This tray carries a filter fan in a cabinet's wall. Datum: fan axis, y up; depth inward from the cover's stop.

- Wall: cut-out 125 square in 1, 1.5 and 2 mm sheet, 126 in 2.5 and 3. No tools or extra holes; push under 100 N.
- Fan: 119 square, 550 g, inlet at depth 29, bore 114, 4.5 holes on a 104.8 square, hub 1 behind the inlet, suction 70 Pa.
- Mat: 120 square, 12 thick, front at depth 10.
- Cover: rim 142 square inside, 3 deep; collar 118 x 116, 10 deep. Tabs at x ±57.6, y ±51, eyes 4.5 wide at depth 6.7 to 10.3. Keys at x ±58, y 38, reach depth 10; block them upside down. Drain slots 20 wide at x ±26, bottom.
- Foam ring: 137 square outside, 3 x 3, pushes up to 62 N.

Cover pull 50 N. IP54, V-0, indoors. A 12 mm finger must miss the blades. 50,000 yearly.

The tray must grip five sheets, seal and drain, so I mould it in one piece from ABS V0.

Eight tongues, 10 wide and 1.3 thick, rise from the back toward the flange. Bending 2.4 mm over 19.2 mm strains them 1.3%. Each has two 1 mm steps, so every sheet finds four tongues that fit. They bend into recesses with closed walls, which two slides form from the sides.

The tray tapers from the fan's 119 to 124.4 high, so it centres itself. A 1.4 mm groove holds the foam.

An endless seat at depth 20 squeezes the mat to 10. Its lower side stands 9.8 above the inner end of a gutter that falls 3.5° outward; 70 Pa lifts water only 7.1.

Rings at 6 mm pitch keep fingers out, 3 mm clear of the hub. Ramped catches enter the cover's eyes; the mould reaches behind them through floor windows, which the fan's flange covers. Two ribs at y −38 stop the keys of an inverted cover.

The model, in FreeCAD:

```python
"""Housing. The fan's axis is z, which runs inward; the cover's stop is at z = 2, so z is the brief's depth plus 2."""

import math

import FreeCAD as App
import Part
from FreeCAD import Vector

WALL = 2
DRAFT, FINE_DRAFT = 1, 0.5
FRONT = 145
CORNER = 3.5
PANEL_Z = 5
SLAT_DEPTH = 12
TAB_Y = 51
COLLAR_H = 116
KEY_Y = 38
DRAIN_X, DRAIN_W, DRAIN_Z, DRAIN_T, GRIP_W = 26, 20, 1.1, 1.5, 26
CUTOUT, TRAY_W, TRAY_H, FAN_Z = 125, 124, 121.2, 31
FLOOR_Z = FAN_Z - WALL
FLANGE, CUTOUT_PLAY, ROOM_W, ROOM_H, LEAD_IN = 141.4, 0.6, 120.4, 116.4, 1
POCKET_X, POCKET_Y, POCKET_FALL, GUTTER_W = 38.2, 59.35, 0.7, 73
CLIP_W, CLIP_ROOT, CLIP_NECK, CLIP_PRELOAD, LEDGE, LIP = 10, 28, 15, 0.4, 1, 0.6
CLIPS = {44.8: (1, 2), 56.4: (1.5, 2.6)}  # each tongue's place and the sheets of its two steps; the last takes 2.5 to 3
STAND_OFF = 0.8  # of the flange from the sheet, where the gasket is squeezed by 27%
CREST_Y, CREST_Z = CUTOUT / 2 + CLIP_PRELOAD + 2 * LEDGE, 8.8
GUIDE_X, GUIDE_W, CATCH_X, CATCH_Z = 58.3, 3, 57.5, 11.7
CATCH_FOOT = (GUIDE_X, CATCH_Z + GUIDE_X - CATCH_X)
SEAT_W, SEAT_TOP, DAM_Y, SEAT_R, SEAT_T = 111, 54.5, -49, 26, 1.5
GRID_RINGS, RING_T, RING_DEPTH, GRID_BAR, GRID_PITCH = range(9, 52, 6), 1.5, 5, 2, 27
GASKET = 137
GASKET_R = 6
GASKET_W = 3
GROOVE = 1.4
MAT_ROOM = 10
SEAT_Z = SLAT_DEPTH + MAT_ROOM
FAN = 119
HOLES = 104.8
BORE_R = 57
SCREW_HOLE = 5.5
CORNERS = [(x, y) for x in (-HOLES / 2, HOLES / 2) for y in (-HOLES / 2, HOLES / 2)]


def draw_in(depth, taper):
    """How far a side with this taper moves in over the depth."""
    return abs(depth) * math.tan(math.radians(taper))


def section(points):
    return Part.makePolygon(points + points[:1])


def oblong(z, width, height, radius=0, at=(0, 0)):
    x, y = at
    a, b = width / 2 - radius, height / 2 - radius
    centres = [Vector(x + a, y + b, z), Vector(x - a, y + b, z), Vector(x - a, y - b, z), Vector(x + a, y - b, z)]
    if not radius:
        return section(centres)
    arcs = [Part.makeCircle(radius, centre, Vector(0, 0, 1), 90 * i, 90 * i + 90) for i, centre in enumerate(centres)]
    edges = []
    for i, arc in enumerate(arcs):
        following = arcs[(i + 1) % 4]
        edges += [arc, Part.makeLine(arc.Vertexes[-1].Point, following.Vertexes[0].Point)]
    return Part.Wire(edges)


def funnel(*rows):
    """A body through oblongs, each (z, width, height[, radius])."""
    return Part.makeLoft([oblong(*row) for row in rows], True, True)


def drafted(z, width, height, depth, taper, at=(0, 0)):
    """A block from an oblong at z, whose sides draw in over the depth."""
    less = 2 * draw_in(depth, taper)
    return funnel((z, width, height, 0, at), (z + depth, width - less, height - less, 0, at))


def clipped_square(z, size, inset=0):
    a = size / 2 - inset
    b = a - (CORNER - 0.3 * (FRONT - size) - (2 - math.sqrt(2)) * inset)
    points = [(a, -b), (a, b), (b, a), (-b, a), (-a, b), (-a, -b), (-b, -a), (b, -a)]
    return section([Vector(x, y, z) for x, y in points])


def four_corners(shape):
    pair = [shape, shape.mirror(Vector(0, 0, 0), Vector(1, 0, 0))]
    return pair + [one.mirror(Vector(0, 0, 0), Vector(0, 1, 0)) for one in pair]


def drains(z, depth):
    """Two channels between the cover and the flange, from the gutter down and out."""
    return [drafted(z, DRAIN_W, FRONT - COLLAR_H - 1, depth, 3, at=(x, -FRONT / 2)) for x in (-DRAIN_X, DRAIN_X)]


def guide_rib(y, *face):
    """On the side wall; its ramp centres the cover."""
    wall = ROOM_W / 2 + 0.2
    points = [(wall, FLOOR_Z), (wall, WALL + LEAD_IN), (GUIDE_X + 0.2, PANEL_Z), *face]
    side = Part.Face(section([Vector(x, y - GUIDE_W, z) for x, z in points]))
    rib = side.extrude(Vector(0, 2 * GUIDE_W, 0))
    return rib.common(drafted(FLOOR_Z, FRONT, GUIDE_W, -FLOOR_Z, FINE_DRAFT, at=(0, y)))


def catch_windows():
    """Each catch is moulded through the floor beside a screw, where the fan's flange shuts the window."""
    half = GUIDE_W / 2 + 0.2
    points = [(CATCH_X, CATCH_Z), CATCH_FOOT, (GUIDE_X + 0.2, FAN_Z), (CATCH_X - 0.6, FAN_Z)]
    side = Part.Face(section([Vector(x, TAB_Y - half, z) for x, z in points]))
    return four_corners(side.extrude(Vector(0, 2 * half, 0)))


def gasket_outline(z, play=0):
    outer = GASKET + 2 * play
    inner = GASKET - 2 * (GASKET_W + play)
    face = Part.Face(oblong(z, outer, outer, GASKET_R + play))
    return face.cut(Part.Face(oblong(z, inner, inner, GASKET_R - GASKET_W - play)))


def clip_outline(x, sheets):
    """A tongue that rises from the tray's back toward the flange. A step bears behind the sheet, and the riser
    before it on the cut edge: the load runs along the tongue, and presses it outward."""
    lean = (CREST_Y - TRAY_H / 2) / (FLOOR_Z - CREST_Z)
    steps = []
    for i, sheet in enumerate(sheets):
        bent = CLIP_PRELOAD + i * LEDGE  # held in so far by the cut edge, the step comes nearer the flange
        steps += [(CUTOUT / 2 + bent + rise, PANEL_Z + STAND_OFF + sheet + lean * bent) for rise in (0, LEDGE)]
    lip_y, lip_z = steps[0][0], steps[0][1] - LIP
    points = [(FAN / 2, FAN_Z), (FAN / 2, CLIP_ROOT), (lip_y - LIP, CLIP_NECK), (lip_y - LIP, lip_z),
              (lip_y, lip_z), *steps, (CREST_Y, CREST_Z), (TRAY_H / 2, FLOOR_Z)]
    return section([Vector(x, y, z) for y, z in points])


def clip_tongue(x, sheets):
    tongue = Part.Face(clip_outline(x - CLIP_W, sheets)).extrude(Vector(2 * CLIP_W, 0, 0))
    return tongue.common(drafted(FAN_Z, CLIP_W, FRONT, -FAN_Z, -FINE_DRAFT, at=(x, 0)))


def clip_pocket():
    """The closed wall steps in under the tongues."""
    ends = []
    for x, y in ((POCKET_X, POCKET_Y), (CUTOUT / 2, POCKET_Y - 0.22)):
        points = [(y, PANEL_Z), (y - POCKET_FALL, CLIP_ROOT), (FAN / 2, CLIP_ROOT), (FAN / 2, FAN_Z), (CREST_Y, FAN_Z), (CREST_Y, PANEL_Z)]
        ends.append(section([Vector(x, py, pz) for py, pz in points]))
    return Part.makeLoft(ends, True, True)  # open to the side for a slide


def mat_seat(z, grow=0):
    return oblong(z, SEAT_W + 2 * grow, SEAT_TOP - DAM_Y + 2 * grow, SEAT_R + grow, at=(0, (SEAT_TOP + DAM_Y) / 2))


def inlet_grid():
    """Rings that keep fingers from the blades, and deeper bars that carry the mat; both stand back from the fan."""
    top = RING_T / 2
    bottom = top - draw_in(RING_DEPTH, DRAFT)
    parts = []
    for r in GRID_RINGS:
        profile = section([Vector(r - top, 0, FLOOR_Z), Vector(r + top, 0, FLOOR_Z),
                           Vector(r + bottom, 0, FLOOR_Z - RING_DEPTH), Vector(r - bottom, 0, FLOOR_Z - RING_DEPTH)])
        parts.append(Part.Face(profile).revolve(Vector(0, 0, 0), Vector(0, 0, 1), 360))
    for i in (-1, 0, 1):
        parts.append(drafted(FLOOR_Z, GRID_BAR, ROOM_H, SEAT_Z - FLOOR_Z, DRAFT, at=(i * GRID_PITCH, 0)))
    parts.append(drafted(FLOOR_Z, ROOM_W, GRID_BAR, SEAT_Z - FLOOR_Z, DRAFT))
    grid = parts[0].multiFuse(parts[1:]).removeSplitter()
    return grid.common(Part.Face(mat_seat(FLOOR_Z, SEAT_T / 2)).extrude(Vector(0, 0, -FLOOR_Z)))


mouth_z, mouth_h, seat_h = WALL + LEAD_IN, CUTOUT - CUTOUT_PLAY, FLOOR_Z - SEAT_Z
walls = TRAY_W - ROOM_W
opening = Part.makeCone(BORE_R, BORE_R + draw_in(WALL, DRAFT), WALL, Vector(0, 0, FLOOR_Z))
opening = opening.common(Part.Face(mat_seat(FLOOR_Z)).extrude(Vector(0, 0, WALL)))

flange_inset = draw_in(PANEL_Z - WALL, DRAFT)
housing = Part.makeLoft([clipped_square(WALL, FLANGE), clipped_square(PANEL_Z, FLANGE, flange_inset)], True, True)
# Top and bottom rise without a step from the fan's edge, and centre the tray in the cut-out
housing = housing.fuse(funnel((PANEL_Z, TRAY_W, mouth_h), (FLOOR_Z, TRAY_W - 0.8, TRAY_H), (FAN_Z, TRAY_W - 1, FAN)))
housing = housing.removeSplitter()
# The room, and between the clips a gutter that falls toward the outside
for width, front, back in ((ROOM_W, ROOM_H, ROOM_H - 2 * POCKET_FALL), (GUTTER_W, mouth_h - walls, TRAY_H - walls)):
    housing = housing.cut(funnel((WALL, width + 2 * LEAD_IN, front + 2 * LEAD_IN, 1 + LEAD_IN), (mouth_z, width, front, 1), (FLOOR_Z, width - 0.9, back, 1)))
housing = housing.cut(drains(WALL, DRAIN_Z + DRAIN_T - WALL))
housing = housing.cut(Part.makeBox(GRIP_W, 1.6, PANEL_Z, Vector(-GRIP_W / 2, -FLANGE / 2 - 0.8, WALL)))  # room for the fingertip
housing = housing.cut(gasket_outline(PANEL_Z, 0.3).extrude(Vector(0, 0, -GROOVE)))
# The mat seals on an endless seat, whose raised lower side dams water off the fan
seat_draft = draw_in(seat_h, DRAFT)
housing = housing.fuse(Part.makeLoft([mat_seat(FLOOR_Z, SEAT_T), mat_seat(SEAT_Z, SEAT_T - seat_draft)], True, True))
housing = housing.cut(Part.makeLoft([mat_seat(FLOOR_Z), mat_seat(SEAT_Z, seat_draft)], True, True))
housing = housing.cut(opening)
housing = housing.fuse(inlet_grid()).removeSplitter()
# Clips
housing = housing.cut(four_corners(clip_pocket()))
for x, sheets in CLIPS.items():
    housing = housing.fuse(four_corners(clip_tongue(x, sheets)))
housing = housing.removeSplitter()
# Catches and keying ribs for the cover
housing = housing.fuse(four_corners(guide_rib(TAB_Y, (GUIDE_X + 0.1, CATCH_Z - 2.5), (CATCH_X, CATCH_Z - 0.5), (CATCH_X, FLOOR_Z))))
housing = housing.removeSplitter()
housing = housing.cut(catch_windows())
key_rib = guide_rib(-KEY_Y, (GUIDE_X - 0.1, FLOOR_Z))
housing = housing.fuse([key_rib, key_rib.mirror(Vector(0, 0, 0), Vector(1, 0, 0))])
housing = housing.cut([Part.makeCylinder(SCREW_HOLE / 2, FAN_Z + 1, Vector(x, y, 0)) for x, y in CORNERS])

result = housing.removeSplitter()
Part.show(result)
```
